Rocking on a 12 mm pin between cheeks 27 mm apart, this lever presses the jaws of a hand-operated sheet metal shrinker: a flat-topped block centred 28 mm ahead of the pin must go from 6 to 11 mm below the pin's axis under 20 kN. A hardened flat toe lifts the lever's rear end with 9.4 kN; it swings 40° about a second pin, 77 mm behind and 15.5 mm below the first, and its face runs 4 mm below a line through that pin's axis, touching about 14 mm from it. A return spring pulls the rear end down with up to 215 N through a 7.9 mm round pin, drawn up by an M4 screw from above, 45 mm behind the pivot; a 1.8 mm wire that carries the upper jaws hangs over the front end, its middle dipped 2.1 mm, and must slip off forwards by hand. We need 3,000 a year.

A 25 mm square bar of tempered 42CrMo4 fits the channel with 1 mm each side and is milled and drilled to shape.

The nose ends in a pad of 15 mm radius, which rolls on the block as the lever tilts. The rear end is a knuckle of 4 mm radius, so its centre stays on the line through the toe's pin. Contact pressure there is about 1.9 GPa (9.4 kN over 25 mm), so pad, knuckle and pivot are hardened while the core stays tough. Hollows behind the pad and before the knuckle leave both standing clear.

An 8 mm blind hole takes the spring's pin and leaves a web under the screw's head, 3 mm thick at the pin's rim and 2.2 mm at the screw's hole. This is the weakest place in the tail: 9,400 × 20 / 650 mm³ = 290 MPa, against about 750 MPa.

The front 14 mm of the top is hollowed, 3 mm deep at the tip, so that the dipped wire can slide off.

The model, in FreeCAD:

```python
"""Pressure arm."""

from math import asin, cos, degrees, radians, sin, sqrt, tan
import FreeCAD as App
import Part
from FreeCAD import Vector

FRONT_D = 12
DRILL_POINT = 0.3  # of the diameter, on a drill of 118 degrees
BAR = 25
NOSE, NOSE_UP = 40, 12
LEAD_IN, LEAD_IN_R = 14, 38  # hollow in the nose's top, level at rest: the wire's dipped crown swings through it
PAD_X, PAD_R, SCOOP_R, SCOOP_ANGLE = -31, 15, 12, 33  # crowned pad and the relief behind it
KNUCKLE, KNUCKLE_R, ARCH_R, ARCH_ANGLE = Vector(65, -4.5, 0), 4, 22, 40  # the tail's round end and the relief before it
TAIL_LEAN, TAIL_ANCHOR = 25, 45
ANCHOR_D, ANCHOR_PLAY, BREAK = 8, 0.1, 0.3
DRAW_WEB = 3
SCREW_HOLE = 4.5
PAD = Vector(PAD_X, PAD_R - BAR / 2, 0)
DRAW_BORE = BAR - DRAW_WEB - (ANCHOR_PLAY + 2 * BREAK) * DRILL_POINT  # the rim of the spring's pin seats in the drill's point

X_AXIS, Y_AXIS, Z_AXIS = Vector(1, 0, 0), Vector(0, 1, 0), Vector(0, 0, 1)


def blind_hole(d, depth):
    """A hole that ends in the drill's point."""
    bore = Part.makeCylinder(d / 2, depth, Vector(0, 0, 0), Y_AXIS)
    point = Part.makeCone(d / 2, 0, DRILL_POINT * d, Vector(0, depth, 0), Y_AXIS)
    return bore.fuse(point)


def polar(center, radius, angle):
    """The point at this angle on a circle."""
    return center + Vector(radius * cos(radians(angle)), radius * sin(radians(angle)), 0)


def relief_reach(center, radius):
    """How far to the side of its center a relief runs out in the bar's underside."""
    return sqrt(radius**2 - (center.y + BAR / 2) ** 2)


def pressure_arm_outline():
    """The pad bears a little ahead of the block's middle, for shallow bites; the knuckle lies on the toe"""
    half, lead = BAR / 2, degrees(asin((NOSE + PAD_X) / PAD_R))
    scoop = polar(PAD, PAD_R + SCOOP_R, 270 + SCOOP_ANGLE)
    arch = polar(KNUCKLE, KNUCKLE_R + ARCH_R, 270 - ARCH_ANGLE)
    tail = polar(KNUCKLE, KNUCKLE_R, TAIL_LEAN)

    pad_start = polar(PAD, PAD_R, 270 - lead)
    pad_end = polar(PAD, PAD_R, 270 + SCOOP_ANGLE)
    scoop_end = Vector(scoop.x + relief_reach(scoop, SCOOP_R), -half, 0)
    arch_start = Vector(arch.x - relief_reach(arch, ARCH_R), -half, 0)
    arch_end = polar(KNUCKLE, KNUCKLE_R, 270 - ARCH_ANGLE)
    tail_top = Vector(tail.x - (half - tail.y) * tan(radians(TAIL_LEAN)), half, 0)
    nose_top = Vector(-NOSE, half, 0)

    curves = [
        Part.Arc(pad_start, Vector(PAD_X, -half, 0), pad_end),
        Part.Arc(pad_end, scoop + Vector(0, SCOOP_R, 0), scoop_end),
        Part.LineSegment(scoop_end, arch_start),
        Part.Arc(arch_start, arch + Vector(0, ARCH_R, 0), arch_end),
        Part.Arc(arch_end, KNUCKLE - Vector(0, KNUCKLE_R, 0), tail),
        Part.LineSegment(tail, tail_top),
        Part.LineSegment(tail_top, nose_top),
        Part.LineSegment(nose_top, pad_start),
    ]
    return Part.Face(Part.Wire([curve.toShape() for curve in curves]))


hollow = (
    Part.makeCylinder(LEAD_IN_R, NOSE, Vector(-NOSE / 2, LEAD_IN_R, 0), X_AXIS)
    .rotated(Vector(0, 0, 0), Z_AXIS, NOSE_UP)
    .translated(Vector(LEAD_IN - NOSE, BAR / 2, 0))
)
screw_hole = Part.makeCylinder(SCREW_HOLE / 2, 2 * BAR, Vector(TAIL_ANCHOR, -BAR, 0), Y_AXIS)

result = (
    pressure_arm_outline()
    .translated(Vector(0, 0, -BAR / 2))
    .extrude(Vector(0, 0, BAR))
    .cut(Part.makeCylinder(FRONT_D / 2, 2 * BAR, Vector(0, 0, -BAR)))
    .cut(hollow)
    .cut(blind_hole(ANCHOR_D, DRAW_BORE).translated(Vector(TAIL_ANCHOR, -BAR / 2, 0)))
    .cut(screw_hole)
    .removeSplitter()
)
Part.show(result)
```
